A laser diode loses its 6.6 W of heat only through its flange, which must stay pressed on a seat inside a brass holder while the temperature cycles between room level and 65 °C. Design the part that presses it.

Heights are from the back of the flange, away from the seat. The flange is 9 mm in diameter. The holder's bore is 9.5 mm up to height 1.0, and has an M10 x 0.5 thread from there to its open end at 14.0. Nothing may stick out of that end.

Three pins stand 5 mm high on a 2.54 mm circle. After tightening, a round socket, 4.8 mm in diameter and 12.5 mm long, has to be pushed onto them from the open end. The pressing part must be tightened from that end too, without touching the pins.

The pins and their socket need the middle, so the diode is clamped by a hollow threaded ring. It is turned from brass C360, which cuts cleanly at this fine pitch and expands at the same rate as the holder.

A nose 8.6 mm in diameter and 2 mm long reaches through the 9.5 mm bore and presses on the flange. The ring's full thread starts at 2 mm, behind a 45° cone that is as wide as the 9.5 mm bore at 1.75 mm, and the holder's thread ends at 1 mm. That leaves 0.75 mm, or one and a half pitches, in hand, so the ring always meets the diode before it runs out of thread.

The hole is a broached hexagon, 5 mm across flats, right through. A hollow key turns the ring round the pins, and the 4.8 mm socket then passes with 0.1 mm each side. At the hexagon's corners the nose still has a wall of 1.4 mm.

The ring is 12 mm long and ends 2 mm inside the holder.

CAD program (FreeCAD, mm):

```python
"""Diode ring. Clamps the diode's flange on its seat, so that the heat gets out; the origin is on its nose."""

import math

import FreeCAD as App
import Part
from FreeCAD import Vector

DIODE_RING_D, DIODE_RING_L, DIODE_RING_KEY, NOSE_D, NOSE_H = 10, 12, 5, 8.6, 2  # M10 x 0.5, turned by a hollow key
EDGE = 0.3  # chamfers of turned pieces


def turned(points):
    """A round piece from its half section (radius, height)."""
    section = Part.makePolygon([Vector(x, 0, z) for x, z in points + points[:1]])
    return Part.Face(section).revolve(Vector(0, 0, 0), Vector(0, 0, 1), 360)


r, nose = DIODE_RING_D / 2, NOSE_D / 2
ring = turned([(0, 0), (nose, 0), (nose, NOSE_H - r + nose), (r, NOSE_H), (r, DIODE_RING_L - EDGE), (r - EDGE, DIODE_RING_L), (0, DIODE_RING_L)])

corner = DIODE_RING_KEY / 2 / math.cos(math.pi / 6)
angles = [math.radians(60 * (i % 6)) for i in range(7)]
hexagon = Part.makePolygon([Vector(corner * math.cos(a), corner * math.sin(a), 0) for a in angles])
ring = ring.cut(Part.Face(hexagon).extrude(Vector(0, 0, DIODE_RING_L)))

result = ring
Part.show(result)
```
